Behind a freezer's outer door, two light inner doors close the cold chamber. Each is a frame round two steel skins, filled with foam. This part is the frame's upright on the latch side.

- The door is 584 mm high and 35 mm thick. The top and bottom members have the same profile and meet the upright flush at the corners.
- The skins are 0.6 mm thick. Their edges lie 12 mm inside the door's outline and their outer faces 1.5 mm below its front and back.
- A seal on the back face is held by a barbed foot: neck 3 mm wide, barbs 4.4 mm wide, 4.2 mm deep, centred 6 mm from the outer edge.
- The latch turns on a 5 mm pivot, 10 mm behind the front face and 6 mm above mid-height. It screws into a steel plate behind the upright and pulls sideways with up to 100 N.
- One face is at −86 °C, the other warmer; steel would carry too much heat.
- 4,000 a year.

A constant section along 584 mm suits extrusion, and PC carries little heat and, where nothing notches it, stays tough at −86 °C. Notched, it turns brittle below about −30 °C, and the profile's inside corners are drawn sharp: they need radii of 0.5 mm before the die is cut.

The section is a channel, 35 mm deep and open towards the foam, which bonds it in place. Its web is 2 mm thick. The lips are 1.5 mm thick, as the skins' depth asks, and 16 mm wide, so they cover each skin's edge by 4 mm.

The seal's groove is part of the profile. A 3 mm mouth takes the neck, and a chamber 6 mm wide behind it lets the barbs spread. Its own walls are 1.5 mm, but the outer one merges with the web into 3 mm, twice the lips' thickness. That edge cools last and can bow the profile, so it needs stronger cooling after the die.

Both ends are sawn at 45° and glued to the neighbours. One 5.2 mm hole is drilled for the pivot, whose shoulder passes through and tightens on the steel plate, so it doesn't crush the plastic. The sideways pull presses on the hole with 100 / (5 × 2) = 10 MPa.

The part in CadQuery (millimetres):

```python
"""Inner latch stile, lying along x: its top end points to -x, x = 0 is mid-height, y = 0 the outer edge and z = 0 the door's front face."""

import cadquery as cq

INNER_H = 584
INNER_T = 35
INNER_Y = 10
INNER_LIP = 16
CATCH_Y = 20
CATCH_Z = 6


def mitred(section, length):
    """One side of a frame, cut from a bar along x; y points out of the frame and z to the back."""
    ends = (
        cq.Workplane("XY")
        .polyline([(90 - length / 2, -90), (length / 2 - 90, -90), (length / 2 + 90, 90), (-90 - length / 2, 90)])
        .close()
        .extrude(100, both=True)
    )
    return section.intersect(ends)


def groove(u, face, reach):
    """A groove for a gasket's barbed foot, and the wall round it."""
    slot = (
        cq.Workplane("YZ")
        .polyline([
            (u - 1.5, face), (u - 1.5, face - 1.5), (u - 3, face - 1.5), (u - 3, face - 4.5),
            (u + 3, face - 4.5), (u + 3, face - 1.5), (u + 1.5, face - 1.5), (u + 1.5, face),
        ])
        .close()
        .extrude(reach, both=True)
    )
    wall = (
        cq.Workplane("YZ")
        .polyline([(u - 4.5, face), (u - 4.5, face - 6), (u + 4.5, face - 6), (u + 4.5, face)])
        .close()
        .extrude(reach, both=True)
    )
    return slot, wall


def inner_section(reach):
    slot, wall = groove(-6, INNER_T, reach)
    return (
        cq.Workplane("YZ")
        .polyline([
            (0, 0), (0, INNER_T), (-INNER_LIP, INNER_T), (-INNER_LIP, INNER_T - 1.5),
            (-2, INNER_T - 1.5), (-2, 1.5), (-INNER_LIP, 1.5), (-INNER_LIP, 0),
        ])
        .close()
        .extrude(reach, both=True)
        .edges("|X and >Y and <Z")
        .fillet(1)
        .union(wall)
        .cut(slot)
    )


length = INNER_H
bores = [(-CATCH_Z, CATCH_Y - INNER_Y)]
d = 5.2

bar = mitred(inner_section(length / 2 + 100), length)
result = bar.cut(cq.Workplane("XZ").pushPoints(bores).circle(d / 2).extrude(2))
```
